A battery vehicle charges by backing against a dock. The dock presses on two copper contacts, which sit on a nylon block. Design what holds that block up from the steel shelf below it. Heights are from the shelf's top.

- The block is 60 mm wide and 12 mm thick, and spans heights 16 to 90. Its flat back has two M4 threads, 15 mm to each side of the middle, at height 26.
- The dock pushes with 150 N at height 75, square to the block and toward its back.
- The shelf is 4 mm mild steel, with a slot 16.2 mm long and 4.2 mm wide on the centreline, directly behind the plane of the block's back. Nothing may come out below the shelf.
- Behind the block, 10 mm of depth is free. Live terminals start at height 50; stay well below them.
- Dry indoor use, 800 a year.

The push acts 75 mm above the shelf, so the foot sees 150 x 75 = 11.3 N m. A flat upright plate as wide as the block, 60 x 4 mm, has a section modulus of 160 mm³ there. That gives 70 MPa, under a third of S235's yield. At the screw holes the moment is down to 7.4 N m and the stress to about 54 MPa.

I laser-cut it from mild steel and weld it to the shelf. A tab 16 mm long and 3.5 mm deep drops into the slot, so the plate is placed without a fixture and ends inside the shelf's thickness.

The plate is 36 mm high. That is 10 mm above the screws, enough for the block to bear on when pushed, and 14 mm short of the terminal zone. The two holes are 4.5 mm for M4, and the top corners have 5 mm radii.

The model, in CadQuery:

```python
"""Contact stand, drawn lying flat: y is the height above the shelf's top, and z runs toward the block.

DOCK_SCREW_Z, CASTOR_HEIGHT and CASTOR_TOP count from the ground, 74 below the shelf's top.
"""

import cadquery as cq


def pair(x, y):
    return [(x, y), (-x, y)]


DOCK_SCREW_Z = 100
WALL_T = 4
TAB_LENGTH = 16
TAB_DEPTH = 3.5
CASTOR_HEIGHT = 70
CASTOR_TOP = CASTOR_HEIGHT + WALL_T
INSULATOR_WIDTH = 60
INSULATOR_SCREWS = pair(15, DOCK_SCREW_Z)


plate = (
    cq.Workplane("XY")
    .box(INSULATOR_WIDTH, DOCK_SCREW_Z + 10 - CASTOR_TOP, WALL_T, centered=(True, False, False))
    .edges("|Z and >Y")
    .fillet(5)
    .faces(">Z")
    .workplane(origin=(0, -CASTOR_TOP, 0))
    .pushPoints(INSULATOR_SCREWS)
    .hole(4.5)
)

tab = (
    cq.Workplane("XY", origin=(0, -TAB_DEPTH, 0))
    .box(TAB_LENGTH, TAB_DEPTH, WALL_T, centered=(True, False, False))
)

result = plate.union(tab)
```
